The camera's fork has a shallow pocket on the outside of each cheek. One holds the tilt gears, the other leads and a sensor. The same cover must close both.

Origin: the tilt axis, on the pocket's floor, which lies 34 mm from the camera's centre line.
- Pocket outline: 27.1 mm radius round the tilt axis, continuing in straight sides 54.2 mm apart and ending 79.1 mm behind it, with rear corners of 9 mm radius.
- Gears stand 4.3 mm high, on axes at 0, 22.8, 42.3 and 57 mm behind. The largest is 27 mm across.
- In the other pocket the head's plug, on the tilt axis, stands highest, at 4.9 mm.
- A 3 mm pin on the first gear, at 9 mm radius, reaches 7.3 mm high. The cover must stop it at 140 degrees each way, against 0.7 N m.
- The outside must stay within the camera's round, 44.45 mm from its centre.
- Watertight to 50 m in sewage. Removable for service.
- 80 a year.

There is little height between the gears and the camera's round, so the cover uses the curve. It is flat inside and follows a 44.45 mm radius outside, which makes it thickest over the middle. I mill it from 6061-T6.

The gear room is a slot 28.4 mm wide and 5.2 mm deep. Its roof is 2.9 mm thick at the edges. At 0.5 MPa the stress there is about 0.5 × 0.5 × (28.4/2.9)² = 24 MPa.

The end stop costs no extra piece. An arc groove, 3.4 mm wide and 2.4 mm deep, lets the pin travel and stops it at its ends. At least 1.5 mm of metal remains over it; the bending there is about a third of that at the room's edges, so the stress is some 30 MPa. Two dowel holes fix the cover's position and take the stop's load of 0.7/0.009 = 78 N off the screws.

An O-ring groove runs round the gear room, inside the seven screws, so their holes need no seals. The screw heads are sunk into the curve.

The part in build123d (millimetres):

```python
"""Cheek cover. The origin is on the tilt axis at the camera's centre line, so the pocket's floor is x = 34; x points outward, z to the rear."""

from functools import cache
from math import acos, atan2, cos, degrees, hypot, radians, sin
from build123d import *

CAMERA_R = 44.45
FORK_SEAT = 34
FORK_L = 82
TILT_RANGE = 140
TILT_STOP_R = 9
COVER_ROOM_X = 39.2
CHEEK_COVER_R, CHEEK_COVER_END = 27, 79
CHEEK_SCREWS = [(0, -21.5), *[(y, z) for z in (8, 40, 66) for y in (-21.5, 21.5)]]
CHEEK_DOWELS = [(y, 52) for y in (-21.5, 21.5)]
TILT_MODULE = 0.5
TILT_TEETH = (52, 39, 39, 20)
TILT_AXES = [TILT_MODULE * (sum(TILT_TEETH[:k]) + sum(TILT_TEETH[1:k + 1])) / 2 for k in range(4)]
CLEAR = {2: 2.4, 2.5: 2.9, 3: 3.4, 4: 4.5, 5: 5.5, 6: 6.6, 8: 9}  # ISO 273 medium
GLAND_W = 2
GLAND_DEPTH = 1.15
X = Vector(1, 0, 0)
UP = (Align.CENTER, Align.CENTER, Align.MIN)


def polar(r, angle):
    return r * cos(radians(angle)), r * sin(radians(angle))


def seat(point, way, x_dir=None):
    """The place at point whose z axis is way."""
    return Location(Plane(origin=point, x_dir=x_dir, z_dir=way))


def side_on(x):
    """A sketch plane in (y, z)."""
    return Plane.YZ.offset(x)


def band(*discs):
    """The face inside a band laid anticlockwise round discs (u, v, radius); radius 0 is a corner, a negative one a hollow."""
    lines = []
    for (u0, v0, r0), (u1, v1, r1) in zip(discs, discs[1:] + discs[:1]):
        out = degrees(atan2(v1 - v0, u1 - u0) - acos((r0 - r1) / hypot(u1 - u0, v1 - v0)))
        lines.append((Vector(u0, v0) + Vector(polar(r0, out)), Vector(u1, v1) + Vector(polar(r1, out))))
    edges = []
    for (_, _, radius), before, after in zip(discs, lines[-1:] + lines, lines):
        if radius:
            edges.append(Edge.make_tangent_arc(before[1], before[1] - before[0], after[0]))
        edges.append(Edge.make_line(*after))
    return Face(Wire(edges))


def section(*corners):
    """The half section of a turned piece, through (r, z) or (r, z, chamfer)."""
    points = []
    for before, corner, after in zip(corners[-1:] + corners, corners, corners[1:] + corners[:1]):
        at = Vector(corner[0], 0, corner[1])
        points += [at + (Vector(n[0], 0, n[1]) - at).normalized() * corner[2] for n in (before, after)] if len(corner) > 2 else [at]
    return Face(Wire.make_polygon(points))


def sink(points, way, *steps):
    """Cuts a round hole at each point, along way, through steps (diameter, depth)."""
    tool = Solid.revolve(section((0, steps[0][1]), *[(d / 2, z) for d, z in steps], *[(0, steps[-1][1])][:steps[-1][0] > 0]), 360, Axis.Z)
    add([seat(p, way) * tool for p in points], mode=Mode.SUBTRACT)


def hole(points, way, d, depth):
    sink(points, way, (d, 0), (d, depth))


TILT_MOTOR_Z = TILT_AXES[3]


def ball_slice(z0, z1):
    """The part between z0 and z1 of a ball of the camera's radius round the origin."""
    with BuildPart() as piece:
        with BuildSketch(Plane.XZ):
            Circle(CAMERA_R)
            with Locations((CAMERA_R, (z0 + z1) / 2)):
                Rectangle(2 * CAMERA_R, z1 - z0, mode=Mode.INTERSECT)
        revolve(axis=Axis.Z)
    return piece.part


def cheek_cover_outline(play=0.0):
    r, end = CHEEK_COVER_R + play, CHEEK_COVER_END + play
    return band((0, 0, r), (r - 9, end - 9, 9), (9 - r, end - 9, 9))


@cache
def make_cheek_cover():
    """Follows the fork's round; the tilt gears run under one, the head's leads under the other."""
    with BuildPart() as cover:
        add(ball_slice(-35, 0))
        Cylinder(CAMERA_R, FORK_L, align=UP)
        with BuildSketch(side_on(FORK_SEAT)):
            add(cheek_cover_outline())
        extrude(amount=12, mode=Mode.INTERSECT)
        for wide, narrow, depth in ((14.2, 0, COVER_ROOM_X - FORK_SEAT), (17.5, 17.5 - GLAND_W, GLAND_DEPTH)):
            with BuildSketch(side_on(FORK_SEAT)):
                with Locations((0, TILT_MOTOR_Z / 2)):
                    SlotCenterToCenter(TILT_MOTOR_Z, 2 * wide, rotation=90)
                    if narrow:
                        SlotCenterToCenter(TILT_MOTOR_Z, 2 * narrow, rotation=90, mode=Mode.SUBTRACT)
            extrude(amount=depth, mode=Mode.SUBTRACT)
        with BuildSketch(side_on(COVER_ROOM_X)):  # the ends of this groove stop the tilt
            half = TILT_RANGE - degrees(0.2 / TILT_STOP_R)
            SlotArc(Edge.make_three_point_arc(*[polar(TILT_STOP_R, 270 + a) for a in (-half, 0, half)]), 3.4)
        extrude(amount=2.4, mode=Mode.SUBTRACT)
        hole([(FORK_SEAT, y, z) for y, z in CHEEK_DOWELS], X, 3, 10)
        sink([(FORK_SEAT, y, z) for y, z in CHEEK_SCREWS], X, (CLEAR[2.5], 0), (CLEAR[2.5], 1.5), (5.5, 1.5), (5.5, 10))
    return cover.part


result = make_cheek_cover()
```
